Mounted on the end of a motor shaft that turns either way at up to 1,500 r/min, this part draws air through a grille and sends it back along the motor's fins. Heights count from a shaft shoulder, toward the grille: the seat is 11.98 mm across with a flat 4.8 mm from the axis, starting at 1 mm, and a circlip follows at 18 mm; the guard has a 70.5 mm inner radius, narrows from 9.4 mm height to 49 mm radius and ends at 29 mm. On the motor side, two studs between 14 and 19 mm radius reach to 0.7 mm below the shoulder, and a release arm stays at least 10 mm below it. Expect warmth, dust and splashes, and a need for 5,000 a year.

Nine thin blades on a dished plate would be slow to machine, but a mould that opens along the axis forms them in one shot. Glass-filled polyamide stays stiff in warm air and grips the shaft.

The blades are flat and radial, so they move the same air in both directions. They thin from about 2 mm near the rim to 1.2 mm at their free edge, which gives them draft.

The plate is a cone. Near the hub it passes about 6 mm above the studs; at the rim it drops to 8 mm below the shoulder and leads the air back toward the fins. A flat plate at rim height would hit the studs. The outside radius of 61 mm leaves a 9.5 mm passage to the guard, and the blades' outer corners are cut back where the guard narrows.

The bore is 0.06 mm tight and has a matching flat, so the fan neither slips nor rattles.

The model, in FreeCAD:

```python
"""Fan."""

import math

import FreeCAD as App
import Part
from FreeCAD import Vector

FAN_SEAT = 12
FAN_FLAT = 4.8
FAN_FIT = 0.08
FAN_R = 61
FAN_HUB = 18
FAN_RIM = -8
FAN_H = 21
FAN_WALL = 2
BLADES = 9
FAN_BLEND = FAN_WALL / 2  # at the roots of blades and hub
Z = Vector(0, 0, 1)


def outline(points):
    """A face through (u, v) corners; a third number rounds that corner."""
    # drawn at -x, so that the seam of a turned solid lies between two blades
    corners = [Vector(-p[0], 0, p[1]) for p in points]
    edges, end = [], corners[0]
    for before, corner, after, point in zip(corners, corners[1:], corners[2:] + corners[:1], points[1:]):
        if len(point) > 2:
            radius = point[2]
            back = (before - corner).normalize()
            ahead = (after - corner).normalize()
            half = back.getAngle(ahead) / 2
            reach = radius / math.tan(half)
            start, stop = corner + back * reach, corner + ahead * reach
            middle = corner + (back + ahead).normalize() * (radius / math.sin(half) - radius)
            edges.append(Part.LineSegment(end, start).toShape())
            edges.append(Part.Arc(start, middle, stop).toShape())
            end = stop
        else:
            edges.append(Part.LineSegment(end, corner).toShape())
            end = corner
    edges.append(Part.LineSegment(end, corners[0]).toShape())
    return Part.Face(Part.Wire(edges))


def turned(*points):
    """A solid of revolution about Z through (radius, z) corners."""
    return outline(points).revolve(Vector(), Z, 360)


def fan_cone(lift):
    """Points of the fan's back plate, from the hub to the rim."""
    return [(FAN_SEAT / 2 + 2.5, FAN_HUB / 2 + lift), (FAN_R - 4, FAN_RIM + lift), (FAN_R, FAN_RIM + lift)]


def fan_blades():
    """They stop short of the rim, to leave room for the blend at their roots."""
    root, tip = 0.6 + (FAN_H - FAN_RIM) * math.tan(math.radians(0.75)), FAN_R - 1.5 * FAN_BLEND
    profile = Part.makePolygon([
        Vector(0, -root, FAN_RIM),
        Vector(0, root, FAN_RIM),
        Vector(0, 0.6, FAN_H),
        Vector(0, -0.6, FAN_H),
        Vector(0, -root, FAN_RIM),
    ])
    blade = Part.Face(profile).extrude(Vector(FAN_R, 0, 0))
    blade = blade.common(turned(*fan_cone(1)[:2], (tip, FAN_RIM + 1), (tip - 0.5, FAN_H - 8), (FAN_R - 11, FAN_H), (26, FAN_H), (13.5, FAN_HUB / 2)))
    return [blade.rotated(Vector(), Z, i * 360 / BLADES) for i in range(BLADES)]


(root, *under), (top_root, knee, rim), blades = fan_cone(0), fan_cone(FAN_WALL), fan_blades()
hub = root[0] - 0.2
plate = turned((0, 0), (hub, 0), (*root, FAN_BLEND), *under, rim, (*knee, 8), (*top_root, FAN_BLEND), (hub, FAN_HUB), (0, FAN_HUB))
part = plate.multiFuse(blades).removeSplitter()

# the roots of the blades: edges that lie on both the plate and a blade
all_blades = Part.makeCompound(blades)
roots = []
for edge in part.Edges:
    middle = Part.Vertex(edge.discretize(3)[1])
    if plate.distToShape(middle)[0] < 1e-3 and all_blades.distToShape(middle)[0] < 1e-3:
        roots.append(edge)
part = part.makeFillet(FAN_BLEND, roots)

# grips the shaft and its flat, without draft
bore = Part.makeCylinder((FAN_SEAT - FAN_FIT) / 2, FAN_HUB)
flat = Part.makeBox(FAN_SEAT, FAN_SEAT, FAN_HUB, Vector(FAN_FLAT - FAN_FIT / 4, -FAN_SEAT / 2, 0))
part = part.cut(bore.cut(flat))
part = part.cut(Part.makeCylinder(FAN_SEAT / 2 + 0.3, 1))

result = part
Part.show(result)
```
